The elbow of an indoor robot's left arm needs a painted front cover, 60 a year, that hides the drive while the forearm bends by 90° and the elbow turns 60° each way in the upper arm. From the crossing of the elbow axis and the upright twist axis, the Ø58 drive and its bearing housing run along the elbow axis from 27 mm inboard to 23 mm outboard, a Ø60 bracket 5 mm thick with screw heads and cables lies inboard of them, and the forearm's link passes at 27 mm outboard; the forearm's cover swings round the elbow with a Ø87 edge, and across the elbow's outboard end at 24.8 mm; the upper arm's mouth, from about 51 mm up at the sides and 61 mm up at the front, is 90 mm across. A rear cover, fixed to the drive, meets this one in the plane of both axes and sends 2.9 mm tapping screws forward at 4 mm inboard, 35 mm down, and 15 mm outboard, 42 mm up.

Two motions about crossed axes ask for two round bodies, so the cover is half of a barrel joined to half of a collar. The barrel is Ø84 about the elbow axis, 1.5 mm inside the forearm's edge. The collar is Ø83 about the twist axis and rises to 66 mm, inside the upper arm's mouth, with 3.5 mm to spare all round. Neither gap changes as the joints turn.

At this volume I print it in PA12 with a 2 mm wall, then fill and paint it. A mould for the crossed shape, with bosses inside, would not pay.

The barrel runs from 49 mm inboard, which leaves room for the bracket's screws and the cables, to 24 mm outboard, 0.8 mm short of the forearm's cover and 3 mm short of its link. The collar is cut flat in the same plane, up to 49.5 mm above the elbow axis, so that both can swing past. A Ø60 opening there lets the drive's housing through. The inboard rim is rounded by 10 mm, and a shallow groove marks a round cap on that face.

Two Ø8 bosses with 2.3 mm pilot holes take the screws from behind, so the front stays plain.

The model, in CadQuery:

```python
"""Left elbow front. x forward, y outboard, z up; the elbow and twist axes cross at (0, ARM_Y, ELBOW_Z), not at the origin."""

import cadquery as cq

ARM_Y = 26
ELBOW_Z = -314
WALL = 2
SERVO_R = 29
LONG_SERVO = 40
HUB_END = 14
KNEE_DROP, KNEE_SET = 64, 27  # the bracket: from the twist drive's hub down to the elbow axis, and from the twist axis inboard to the elbow drive
WEB_Y = ARM_Y - KNEE_SET + LONG_SERVO + HUB_END  # inner face of the forearm link
ELBOW_SCREWS = ((22, ELBOW_Z - 35), (41, ELBOW_Z + 42))


def elbow(inset):
    """A solid: the barrel about the elbow axis, under a collar that turns in the upper arm about the twist axis; inset lies under the skin."""
    inner, outer = -23 + inset, WEB_Y - 3 - inset
    barrel = (
        cq.Workplane("XZ", origin=(0, outer, ELBOW_Z))
        .circle(42 - inset)
        .extrude(outer - inner)
        .edges("<Y")
        .fillet(10 - inset)
    )
    collar = (
        cq.Workplane("XY", origin=(0, ARM_Y, ELBOW_Z))
        .circle(41.5 - inset)
        .extrude(KNEE_DROP + 2 + inset)
    )
    link_space = (
        cq.Workplane("XY")
        .box(100, 80 - outer, 50.5 + inset, centered=(True, False, False))
        .translate((0, outer, ELBOW_Z - 1))
    )
    return barrel.union(collar).cut(link_space)


def elbow_shell():
    servo = cq.Workplane("XZ", origin=(0, 40, ELBOW_Z)).circle(SERVO_R + 1).extrude(-20)
    # the seam of the round cap
    seam = cq.Workplane("XZ", origin=(0, -23, ELBOW_Z)).circle(27).circle(26).extrude(-0.6)
    front = (
        cq.Workplane("XY")
        .box(100, 200, 200, centered=(False, True, True))
        .translate((0, ARM_Y, ELBOW_Z))
    )
    return elbow(0).cut(elbow(WALL)).cut(servo).cut(seam).intersect(front)


def make_left_elbow_front():
    seats = cq.Workplane("YZ").pushPoints(ELBOW_SCREWS)
    bosses = seats.circle(4).extrude(60, combine=False).intersect(elbow(1))
    screws = seats.circle(2.3 / 2).extrude(8, combine=False)
    return elbow_shell().union(bosses).cut(screws)


result = make_left_elbow_front()
```
